Balls that stray sideways on the robot's half of the table should stay on it. We want one flat screen for each side, the same blank for both, so 6,000 a year.

Measure forward from the end line and up from the playing surface.

- The rear edge is sewn to the main net, from a point 6 mm outside the table's side edge and 2 up, to a rod's capped end 55 mm outside and 507 up. The cap needs 17 mm of free radius.
- Three clips grip the table's edge, at 45, 672 and 1,300 forward. Their tails are sewn to the screen.
- The lip of the robot's ball trough lies on the table, 2 thick. It reaches 20 forward and out past the side edge, and the screen must clear it.
- The table's own net stands 1,370 forward. Its bracket reaches some way to either side of that line and must stay free.

Stop flying balls up to 250 high over the first 300 mm, and rolling balls along at least 1,100. A pull on the screen may load the rod's end with no more than 15 N in normal use. It is rolled up for storage.

It has to be light, see-through and easy to roll up, so it is polyester mesh, 0.5 mm thick. A laser cuts it and seals the edge in the same pass, which matters along the free upper edge, where no seam holds the threads.

The rear edge rises to the rod's end, with a round cut-out for the cap. From there the upper edge falls in a soft curve: about 335 mm above the table at 300 forward, 130 at 720 and 45 at 1,050. That stops flying balls near the robot and only rolling ones further on, and it saves mesh and pull on the rod.

The screen ends 1,315 mm forward, where it is still 20 mm above the table. That is 55 short of the net's line, and the bracket has those 55 mm on this side. Its lower edge hangs 35 mm below the playing surface, so a ball is less likely to slip out between the clips, and their tails have cloth to be sewn to. Only over the first 24 mm does it stay 2 above the surface, to pass over the trough's lip.

CAD program (build123d, mm):

```python
"""Side net, built lying flat: the origin is the lower end of the rear edge, x runs up that edge and y forward.

The points below are first given as they stand on the robot: x sideways from the table's middle, y backward from the end line,
z up, with the playing surface at 260. Hopper, post, sockets and rods belong to the robot and its main net; of the rods,
only the end at PEAK shapes this piece.
"""

import math
from build123d import *

TABLE_Z = 260
TABLE_HALF = 762.5
TABLE_NET = 1370
MESH_T = 0.5
MID_Y, POST_Y = 215, 8  # middle of the hopper; outer face of the front post
WING_LIP = 20
WING_T = 2.25
ROD_D = 12.7
SOCKET_D = 15.875
SOCKET_PIN = 12
ROD_Y = 2 * MID_Y - POST_Y + SOCKET_D / 2
RIDGE, NAPE, MAST_FOOT = Vector(0, 0, 840), Vector(0, ROD_Y, 725), Vector(0, ROD_Y, 188)
PEAK, SPAR_FOOT = Vector(818, 0, 767), Vector(16, ROD_Y, 137)
CORNER = SPAR_FOOT + (Vector(PEAK.X, ROD_Y, PEAK.Z) - SPAR_FOOT) * ((NAPE.Z - SPAR_FOOT.Z) / (PEAK.Z - SPAR_FOOT.Z))  # seen from behind, a spar is straight
SLEEVE_D = ROD_D + 2 * MESH_T
CLIP_T = 0.8
RIM_Z = TABLE_Z + WING_T + CLIP_T + SLEEVE_D / 2
RIM_TIP, RIM_KNEE, RIM_SOCKET_Z = Vector(786, 315, RIM_Z), Vector(36, ROD_Y, RIM_Z), 172
RIM_FOOT = Vector(RIM_KNEE.X, ROD_Y, RIM_SOCKET_Z + SOCKET_PIN + 2)  # it stands on the socket's screw
RIM_BOLTS = [240, 720]  # from the knee
SIDE_END, SIDE_HEM = TABLE_NET - 55, 225  # a side net ends short of the bracket of the table's own net
SIDE_SAG = [(60, 705), (430, 535), (720, 385), (1050, 300), (SIDE_END, 280)]  # its upper edge: ahead of the end line, height
X = Vector(1, 0, 0)
SIDES = (1, -1)  # right, left
CUT = Mode.SUBTRACT


def outline(*corners):
    """A polygon; a third number rounds that corner."""
    face = Face(Wire.make_polygon([(c[0], c[1], 0) for c in corners]))
    for x, y, radius in (c for c in corners if len(c) == 3):
        face = face.fillet_2d(radius, [face.vertices().sort_by_distance((x, y, 0))[0]])
    return face


def discs(d, places):
    return [Face(Wire.make_circle(d / 2, Plane((x, y, 0)))) for x, y in places]


RIM_WAY = (RIM_TIP - RIM_KNEE).normalized()
RIM_CLIPS = [RIM_KNEE + RIM_WAY * far for far in RIM_BOLTS]


def handed(point, side):
    return Vector(side * point.X, point.Y, point.Z)


def plane_of(corners, side=1):
    """The plane through the first three corners: origin on the first, x toward the second."""
    a, b, c = (handed(p, side) for p in corners[:3])
    return Plane(a, b - a, (b - a).cross(c - a))


def laid_flat(corners):
    return [tuple(plane_of(corners).to_local_coords(p))[:2] for p in corners]


MAST, SPAR, RIM_ROD = (MAST_FOOT, NAPE, RIDGE), (SPAR_FOOT, CORNER, PEAK), (RIM_FOOT, RIM_KNEE, RIM_TIP)


def on_plane(corners, point, way):
    """Where the line through the point meets the plane of the corners."""
    plane = plane_of(corners)
    return Vector(point) + way * ((plane.origin - Vector(point)).dot(plane.z_dir) / way.dot(plane.z_dir))


HEEL = Vector(TABLE_HALF + 6, 0, TABLE_Z + WING_T)  # from here the side net's hem lies along the table's edge
SIDE_PLANE = (HEEL, PEAK, Vector(HEEL.X, -TABLE_NET, HEEL.Z))
LEGS = [(handed(a, s), handed(b, s)) for tube in (MAST, SPAR, RIM_ROD) for a, b in zip(tube, tube[1:]) for s in SIDES]
RELIEFS = [(PEAK, 17), (RIDGE, 17), *[(clip, 12) for clip in RIM_CLIPS]]  # mesh is cut away round caps and clips


def reliefs(corners):
    """What a panel loses where a sleeved rod lies in its plane or passes through it, and round caps and clips."""
    plane = plane_of(corners)
    cuts = [discs(2 * radius, [(p.X, p.Y)])[0] for p, radius in ((plane.to_local_coords(p), radius) for p, radius in RELIEFS) if abs(p.Z) < SLEEVE_D]
    for leg in LEGS:
        a, b = (plane.to_local_coords(p) for p in leg)
        rise = b.Z - a.Z or 1e-9
        start, end = (a + (b - a) * min(max((s * SLEEVE_D / 2 - a.Z) / rise, 0), 1) for s in SIDES)
        if (end - start).length > 0.1:
            with BuildSketch(mode=Mode.PRIVATE) as slot, Locations(tuple((start + end) / 2)[:2]):
                run = end - start
                SlotCenterToCenter(math.hypot(run.X, run.Y) + 1, SLEEVE_D, math.degrees(math.atan2(run.Y, run.X)))
            cuts.append(slot.sketch)
    return cuts


edge = [on_plane(SIDE_PLANE, (0, -ahead, z), X) for ahead, z in (*SIDE_SAG, (SIDE_SAG[-1][0], SIDE_HEM), (WING_LIP + 4, SIDE_HEM), (WING_LIP + 4, HEEL.Z))]
heel, peak, _, *flat = laid_flat((*SIDE_PLANE, *edge))
with BuildPart() as mesh:
    with BuildSketch():
        add(outline(heel, peak, (*flat[0], 200), *[(*p, 1000) for p in flat[1:4]], *flat[4:]))
        add(reliefs(SIDE_PLANE), mode=CUT)
    extrude(amount=MESH_T / 2, both=True)

result = mesh.part
```
